This shaft turns a robot's upper arm and lets its cables through. Lengths count from the shaft's rear end. A 46 mm tube runs through the middle with 4 mm leads lying on it. An oil seal for a 70 mm shaft runs at 0.5 to 5.5. A pinion of module 1.5 with 44 teeth, 76.5 mm off the axis, drives it between 14 and 24, in a round room of 93 mm. A sprung second half of the pinion, up to 29, takes up the backlash and loads the teeth with 11.5 N m at the shaft. A crossed roller bearing, 70 mm bore, sits from 33 to 46, followed by a loose seal ring of the same bore up to 57. There the upper arm begins, with a 70 mm recess 4 mm deep, ten M4 threads on a 62.5 mm circle and a 4 mm dowel on that circle, midway between two threads and 5 mm proud. Screws can only come from the rear. Peak loads are 70 N m of torque and about 330 N m of tilt. 300 a year, running in grease.

Gear and shaft are one piece, because a separate gear would need its own fixing in a wall of only 7.5 mm. The bore is 55 mm: tube and leads take 46 + 2 x 4 = 54.

The centre distance gives 2 x 76.5 / 1.5 - 44 = 58 teeth. At peak, with the push of the sprung half, they carry (70 + 11.5) / 0.0435 = 1.9 kN, so the shaft is turned from 42CrMo4, hobbed, and hardened at the teeth and under the seal, whose lip wants 45 HRC or more. The 70 mm journals for seal and bearing are ground.

The seal's lip has to pass the rear end, and the 0.4 mm chamfer drawn there is too small to open it: it needs a lead from about 66 mm. A chamfer of that size would cut into the screw holes, so the shaft is fitted with a cone plugged into its bore, which rises from 66 to 69.5 mm, so that it covers the end face's 69.2 mm edge, and is then drawn out to the rear.

Ten 4.3 mm holes run the whole length for long M4 screws. The tilt adds 4 x 330 / (10 x 0.0625) = 2.1 kN to each at most, against about 6 kN of tightening force in class 12.9.

A 78 mm collar ends at 33. The shaft is 60.8 mm long, 0.2 short of the recess's floor, so the screws clamp the bearing's inner ring and the seal ring between collar and arm.

The part in FreeCAD (millimetres):

```python
"""Hollow shaft. z = 0 is its rear end; GEARS_AT, ROLLER_AT and ROLL_SHAFT count from a point 180 behind that."""

import math
import FreeCAD as App
import Part
from FreeCAD import Vector

DRILL_POINT = 0.18  # height of a 140 degree point, per diameter
NIP = 0.2  # the shaft ends so far short of the recess's floor, so that its screws clamp the rings
BACKLASH = 0.06
Z = Vector(0, 0, 1)


def polar(r, angle, z=0):
    return Vector(r * math.cos(math.radians(angle)), r * math.sin(math.radians(angle)), z)


def ring(d, count, start=None, z=0):
    return [polar(d / 2, (180 / count if start is None else start) + k * 360 / count, z) for k in range(count)]


ROLL_MODULE = 1.5
ROLL_WHEEL = 58
GEARS_AT = 194
GEAR_FACE = 15
ROLLER_AT = 213
ROLLER = (70, 100, 13)
ROLL_SHAFT = (180, 241)
ROLL_BORE = 55
SHAFT_CIRCLE = (ROLL_BORE + ROLLER[0]) / 2
SHAFT_LONG = ROLL_SHAFT[1] - ROLL_SHAFT[0] - NIP
SHAFT_HOLES = 4.3  # diameter
SHAFT_PIN = (4.1, 6)  # diameter and depth


def stepped(outside, inside, edge=0.4):
    """Section of a turned piece from steps (diameter, from, to), outside and inside, with every outer corner chamfered."""
    points = [Vector(d / 2, 0, z) for d, *ends in outside for z in ends]
    points += [Vector(d / 2, 0, z) for d, *ends in inside[::-1] for z in ends[::-1]]
    section = []
    for a, b, c in zip(points[-1:] + points[:-1], points, points[1:] + points[:1]):
        back, on = (a - b).normalize(), (c - b).normalize()
        convex = on.x * back.z - on.z * back.x > 0.5
        section += [b + back * edge, b + on * edge] if convex else [b]
    return section


WHEEL_FROM = GEARS_AT - ROLL_SHAFT[0]
SEAL_JOURNAL, ROLLER_JOURNAL = (ROLLER[0], 0, WHEEL_FROM), (ROLLER[0], ROLLER_AT - ROLL_SHAFT[0], SHAFT_LONG)
SHAFT_COLLARS = [(ROLL_MODULE * (ROLL_WHEEL + 2), WHEEL_FROM, WHEEL_FROM + GEAR_FACE), (78, WHEEL_FROM + GEAR_FACE, ROLLER_JOURNAL[1])]
HOLLOW_SHAFT = stepped([SEAL_JOURNAL, *SHAFT_COLLARS, ROLLER_JOURNAL], [(ROLL_BORE, 0, SHAFT_LONG)])


def turned(profile):
    """A profile revolved about Z."""
    return Part.Face(Part.makePolygon(profile + profile[:1])).revolve(Vector(0, 0, 0), Z, 360)


def flank(module, teeth, backlash, count):
    """Radius and half angle of a 20 degree involute tooth, from root to tip."""
    pitch, involute = module * teeth / 2, lambda a: math.tan(a) - a
    base = pitch * math.cos(math.radians(20))
    radii = [pitch + module * (2.25 * k / (count - 1) - 1.25) for k in range(count)]
    return [(r, math.degrees((math.pi * module / 2 - backlash) / 2 / pitch + involute(math.radians(20)) - involute(math.acos(min(base / r, 1))))) for r in radii]


def tooth_gaps(module, teeth, start, end):
    """The gaps of a spur gear whose first tooth lies on +X."""
    side, step = flank(module, teeth, BACKLASH, 3), 360 / teeth
    left = [polar(r, step - a, start) for r, a in side]
    right = [polar(r, a, start) for r, a in side]
    top = polar(side[-1][0] + module, step / 2, start)
    rim = [
        Part.Arc(*right),
        Part.LineSegment(right[-1], top),
        Part.LineSegment(top, left[-1]),
        Part.Arc(*left[::-1]),
        Part.LineSegment(left[0], right[0]),
    ]
    gap = Part.Face(Part.Wire([curve.toShape() for curve in rim])).extrude(Vector(0, 0, end - start))
    return [gap.rotated(Vector(0, 0, 0), Z, k * step) for k in range(teeth)]


# Turned so that the seam of the round faces falls in a tooth gap
piece = turned(HOLLOW_SHAFT).rotated(Vector(0, 0, 0), Z, 180 / ROLL_WHEEL)

holes = [Part.makeCylinder(SHAFT_HOLES / 2, SHAFT_LONG + 1, spot) for spot in ring(SHAFT_CIRCLE, 10, z=-0.5)]

pin_d, pin_depth = SHAFT_PIN
pin_floor = polar(SHAFT_CIRCLE / 2, 0, SHAFT_LONG - pin_depth)
point = pin_d * DRILL_POINT
pin = Part.makeCylinder(pin_d / 2, pin_depth, pin_floor).fuse(
    Part.makeCone(0, pin_d / 2, point, pin_floor - Vector(0, 0, point)))

piece = piece.cut(holes + [pin])
piece = piece.cut(tooth_gaps(ROLL_MODULE, ROLL_WHEEL, WHEEL_FROM - 1, WHEEL_FROM + GEAR_FACE + 1))

result = piece
Part.show(result)
```
